- Body shell of a small two-wheeled balancing robot with four leg servos; 400 a year, indoors.
- Datum: midway between the four servo shafts, at their height; y rearward, z up.
- Servo shafts: y = -20 on walls at x = ±24.5, y = 20 on walls at x = ±73. Cases are 23.4 x 12, upright, their middle 5.8 below the shaft; M2 lug holes 28 apart.
- Round each shaft, a bearing housing with four 2 mm tapping screws on a 27.6 circle, at 45°.
- Lid rests at z = 16.5. Its M3 screws lie at z = 11.5: x = ±15 in front, x = ±34 at the rear, y = 39 and 48 at the ends. In front they pass the lid's 1.8 mm apron, whose face is at y = -43, into the shell; elsewhere they pass the shell into the lid.
- Battery cradle below: M3 at x = ±23, y = 14 and 32.
- Boards, 66 x 38, centred at y = 22.5, on a tray with 2 mm tapping screws from below at x = ±37; battery plug, USB-C socket and switch face rearward, and the battery's balance plug parks in the rear wall.
- Radio receiver's clip on the floor: 2 mm tapping screws from below at x = ±13.8, y = -10.6.
- An 8 mm cable leaves forward on each side.
- Tyres rise to z = -32.5 outside x = ±64.
- A knock puts about 1.6 N m on a hip.

The servo walls set the plan: a narrow nose and a wide crossbar, so a T. I print it in PLA, floor down, with supports only under the lintels of the wall openings. The underside is at z = -28.5, 4 mm above the highest tyre position.

Walls are 1.8 mm and the floor 1.6 mm, too thin for the hip load and its screws. Round each servo the wall thickens to 5 mm over a 27 mm wide pad that tapers to the floor.

The lug holes leave 1 mm of plastic or less beside the servo opening, too little for a thread. Each lug therefore gets a clearance hole and a nut pocket on the inner face. A notch at the opening's upper end passes the servo lead.

Windows in the crossbar's front wall let the leg cables out. Four 8 mm floor bosses take melted-in M3 inserts for the cradle, and slots in the floor take cable ties. The rear wall has cut-outs for plugs and switch, and the floor has vents.

The part in CadQuery (millimetres):

```python
"""Tub."""

import math
import cadquery as cq

HIP_PITCH = 40
PRESS = 0.08
SLIP = 0.2
LEAD_IN = 0.4
CRUSH_D = 1.2
PILOT_2 = 1.6
CLEAR_2 = 2.3
CLEAR_3 = 3.3
COARSE_2 = 2.6
INSERT_3 = 4
INSERT_WALL = 2
TOP, BODY_H, LID_T, CORNER = 18.5, 47, 2, 1
BOTTOM, RIM_Z = TOP - BODY_H, TOP - LID_T
NOSE_W, NOSE_Y, BAR_W, BAR_Y, BACK_Y = 49, -43, 146, -0.5, 55.5
WALL, FLOOR, APRON_T = 1.8, 1.6, 1.8
FLOOR_Z = BOTTOM + FLOOR
TAB_H = 9
TAB_W = 8
PAD_W, PAD_T, PAD_FOOT = 27, 5, 8  # thick part of a wall round its servo
WINDOW_LOW, WINDOW_HIGH, FRONT_WINDOW, REAR_WINDOW = -21, 9.5, (35.5, 63.5), (42.5, 64)
END_WINDOW, END_WINDOW_Y, END_SCREW_PITCH = (15, 25), 43.5, 9
NOSE_SCREW_X, REAR_SCREW_X, LID_SCREW_Z = 15, 34, 11.5
NOSE_VENT, STACK_VENT, SIDE_VENT, SIDE_VENT_AT = (20, 35), (28, 34), (24, 24), (53, 17)  # in the floor
PORT, PORT_Z = (44, 16), -18.5
USB_X, USB_HOLE = 25.5, (14, 7.4)  # clears a USB-C plug's 12.35 x 6.5 body
SWITCH = (19, 12.7, 11)
SWITCH_AT = (-20, 0.5)
BALANCE_PLUG, BALANCE_X = (4.2, 7.5, 12.4), -33  # parked in a slot of the wall
CRADLE_SCREWS = [(x, y) for x in (-23, 23) for y in (14, 32)]
SERVO_L = 23.4
SERVO_W = 12
SERVO_SHAFT = 5.9
SERVO_MID = SERVO_L / 2 - SERVO_SHAFT
LUG_PITCH = 28
UPPER_LUG, LOWER_LUG = SERVO_MID - LUG_PITCH / 2, SERVO_MID + LUG_PITCH / 2
LEAD_NOTCH, NUT_2 = (1.4, 4), (4, 1.6)  # way for the servo's lead, and the M2 nut behind it
HOUSING_PCD = 27.6
BOARD_T = 1.6
BOARD_Y = 22.5
STACK_GAP = 11
TRAY_POST = 6
TRAY_SCREW_X = 37
FLOOR_BOSS = INSERT_3 + 2 * INSERT_WALL
MAIN_Z = FLOOR_Z + TRAY_POST + BOARD_T + STACK_GAP
RECEIVER_Y = -10.6
CLIP_SCREW_X = 13.8
USB_C = (8.9, 7.3, 3.2)
WRAP_D = 8
TIE_W = 2.5
TIE_T = 1
ANCHOR_X, ANCHOR_Y = 47, 42  # a tie holds the leg cable to the floor here and keeps its pull off the plugs
SIDES = (-1, 1)

FRONT_HIP_Y, REAR_HIP_Y = -HIP_PITCH / 2, HIP_PITCH / 2
HIPS = [(s, w / 2, y) for w, y in ((NOSE_W, FRONT_HIP_Y), (BAR_W, REAR_HIP_Y)) for s in SIDES]


def crush_rib(length):
    """Stands on z = 0; the balance plug comes over its tapered end"""
    section = [(0, 0), (CRUSH_D / 2, 0), (CRUSH_D / 2, length - CRUSH_D / 2), (CRUSH_D / 4, length), (0, length)]
    return cq.Workplane("XZ").polyline(section).close().revolve(360, (0, 0), (0, 1))


def t_body(front, z, height, inset=0):
    """The body's plan, crossbar and nose, raised from z."""
    bar, nose = BAR_W / 2 - inset, NOSE_W / 2 - inset
    back, step, tip = BACK_Y - inset, BAR_Y + inset, front + inset
    plan = [(-bar, back), (-bar, step), (-nose, step), (-nose, tip), (nose, tip), (nose, step), (bar, step), (bar, back)]
    return cq.Workplane("XY", origin=(0, 0, z)).polyline(plan).close().extrude(height).edges("|Z").fillet(CORNER)


front = NOSE_Y + APRON_T
tub = t_body(front, BOTTOM, RIM_Z - BOTTOM).cut(t_body(front, FLOOR_Z, BODY_H, WALL))

# Servo seats. The lugs lie too near the window for a thread in the wall, so each has a trapped nut; the lead passes a notch under the upper one
nut_r = (NUT_2[0] + SLIP) / 2 / math.cos(math.pi / 6)
nut_corners = [(nut_r * math.cos(k * math.pi / 3), nut_r * math.sin(k * math.pi / 3)) for k in range(6)]
for side, wall, y in HIPS:
    seat = cq.Plane.named("YZ", (side * wall, y, 0))
    depth = -side * PAD_T
    pad = (
        cq.Workplane(seat)
        .polyline([
            (-PAD_W / 2, PAD_W / 2),
            (-PAD_W / 2, -PAD_W / 2),
            (-PAD_FOOT / 2, FLOOR_Z),
            (PAD_FOOT / 2, FLOOR_Z),
            (PAD_W / 2, -PAD_W / 2),
            (PAD_W / 2, PAD_W / 2),
        ])
        .close()
        .extrude(depth)
    )
    window = cq.Workplane(seat).moveTo(0, -SERVO_MID).rect(SERVO_W + 2 * SLIP, SERVO_L + 2 * SLIP).extrude(depth)
    notch = (
        cq.Workplane(seat)
        .moveTo(0, SERVO_SHAFT + SLIP + LEAD_NOTCH[0] / 2)
        .rect(LEAD_NOTCH[1], LEAD_NOTCH[0])
        .extrude(depth)
    )
    lug_holes = (
        cq.Workplane(seat)
        .pushPoints([(0, -UPPER_LUG), (0, -LOWER_LUG)])
        .circle(CLEAR_2 / 2)
        .extrude(depth)
    )
    pilots = cq.Workplane(seat).polarArray(HOUSING_PCD / 2, 45, 360, 4).circle(PILOT_2 / 2).extrude(depth)
    lead_in = (
        cq.Workplane(seat)
        .moveTo(0, -SERVO_MID)
        .rect(SERVO_W + 2 * (SLIP + LEAD_IN), SERVO_L + 2 * (SLIP + LEAD_IN))
        .extrude(-side * LEAD_IN, taper=45)
    )
    tub = tub.union(pad).cut(window).cut(notch).cut(lug_holes).cut(pilots).cut(lead_in)
    for lug in (UPPER_LUG, LOWER_LUG):
        tub = tub.cut(
            cq.Workplane("YZ", origin=(side * (wall - PAD_T), y, -lug))
            .polyline(nut_corners)
            .close()
            .extrude(side * NUT_2[1])
        )

# Windows of the crossbar
height, middle = WINDOW_HIGH - WINDOW_LOW, (WINDOW_HIGH + WINDOW_LOW) / 2
for (near, far), y in ((FRONT_WINDOW, BAR_Y), (REAR_WINDOW, BACK_Y)):
    tub = tub.cut(
        cq.Workplane("XY", origin=(0, y, middle))
        .pushPoints([(s * (near + far) / 2, 0) for s in SIDES])
        .box(far - near, 2 * WALL, height)
    )
tub = tub.cut(
    cq.Workplane("XY", origin=(0, END_WINDOW_Y, WINDOW_LOW))
    .pushPoints([(s * BAR_W / 2, 0) for s in SIDES])
    .box(2 * WALL, *END_WINDOW, centered=(True, True, False))
)
tub = tub.cut(cq.Workplane("XY", origin=(0, front, middle)).box(20, 2 * WALL, height))

# Rear wall: room for finger and thumb round the XT30, and cut-outs for the USB lead, a KCD1 rocker and the balance plug
tub = tub.cut(
    cq.Workplane("XZ", origin=(0, BACK_Y, 0))
    .moveTo(0, PORT_Z)
    .rect(*PORT)
    .moveTo(*SWITCH_AT)
    .rect(SWITCH[0] + SLIP, SWITCH[1] + SLIP)
    .moveTo(BALANCE_X, PORT_Z)
    .rect(BALANCE_PLUG[0] + SLIP, BALANCE_PLUG[2] + SLIP)
    .extrude(WALL)
)
tub = tub.cut(
    cq.Workplane("XZ", origin=(USB_X, BACK_Y, MAIN_Z + BOARD_T + USB_C[2] / 2))
    .rect(*USB_HOLE)
    .extrude(WALL)
    .edges("|Y")
    .fillet(1.5)
)
rib = crush_rib(WALL).rotate((0, 0, 0), (1, 0, 0), -90)
rib_x, rib_z = (BALANCE_PLUG[0] - PRESS + CRUSH_D) / 2, (BALANCE_PLUG[2] - PRESS + CRUSH_D) / 2
ribs = [(s * rib_x, k * BALANCE_PLUG[2] / 4) for s in SIDES for k in SIDES] + [(0, k * rib_z) for k in SIDES]
for x, z in ribs:
    tub = tub.union(rib.translate((BALANCE_X + x, BACK_Y - WALL, PORT_Z + z)))
tub = tub.cut(
    cq.Workplane("XZ", origin=(0, BACK_Y, LID_SCREW_Z))
    .pushPoints([(s * REAR_SCREW_X, 0) for s in SIDES])
    .circle(CLEAR_3 / 2)
    .extrude(WALL)
)
for side in SIDES:
    tub = tub.cut(
        cq.Workplane("YZ", origin=(side * BAR_W / 2, END_WINDOW_Y, LID_SCREW_Z))
        .pushPoints([(k * END_SCREW_PITCH / 2, 0) for k in SIDES])
        .circle(CLEAR_3 / 2)
        .extrude(-side * WALL)
    )

# Bosses for the inserts behind the nose face, sloped underneath
for side in SIDES:
    tub = tub.union(
        cq.Workplane("YZ", origin=(side * NOSE_SCREW_X, 0, 0))
        .polyline([
            (front, RIM_Z),
            (front + PAD_T, RIM_Z),
            (front + PAD_T, RIM_Z - TAB_H),
            (front, RIM_Z - TAB_H - PAD_T),
        ])
        .close()
        .extrude(TAB_W / 2, both=True)
    )
tub = tub.cut(
    cq.Workplane("XZ", origin=(0, NOSE_Y, LID_SCREW_Z))
    .pushPoints([(s * NOSE_SCREW_X, 0) for s in SIDES])
    .circle(INSERT_3 / 2)
    .extrude(-(APRON_T + PAD_T))
)

# Floor: bosses for the cradle, holes for tray, clip and ties, and vents
underside = cq.Plane.named("XY", (0, 0, BOTTOM))
tub = tub.union(cq.Workplane(underside).pushPoints(CRADLE_SCREWS).circle(FLOOR_BOSS / 2).extrude(PAD_T))
tub = tub.cut(cq.Workplane(underside).pushPoints(CRADLE_SCREWS).circle(INSERT_3 / 2).extrude(PAD_T))
tub = tub.cut(
    cq.Workplane(underside)
    .pushPoints([(s * TRAY_SCREW_X, BOARD_Y) for s in SIDES])
    .circle(COARSE_2 / 2)
    .extrude(FLOOR)
)
tub = tub.cut(
    cq.Workplane(underside)
    .pushPoints([(s * CLIP_SCREW_X, RECEIVER_Y) for s in SIDES])
    .circle(CLEAR_2 / 2)
    .extrude(FLOOR)
)
tub = tub.cut(
    cq.Workplane(underside)
    .pushPoints([(s * SIDE_VENT_AT[0], SIDE_VENT_AT[1]) for s in SIDES])
    .rect(*SIDE_VENT)
    .moveTo(0, FRONT_HIP_Y)
    .rect(*NOSE_VENT)
    .moveTo(0, BOARD_Y)
    .rect(*STACK_VENT)
    .extrude(FLOOR)
    .edges("|Z")
    .fillet(4)
)
tub = tub.cut(
    cq.Workplane(underside)
    .pushPoints([(s * ANCHOR_X + k * (WRAP_D + TIE_T + 1) / 2, ANCHOR_Y) for s in SIDES for k in SIDES])
    .rect(TIE_T + 1, TIE_W + 1)
    .extrude(FLOOR)
)

result = tub
```
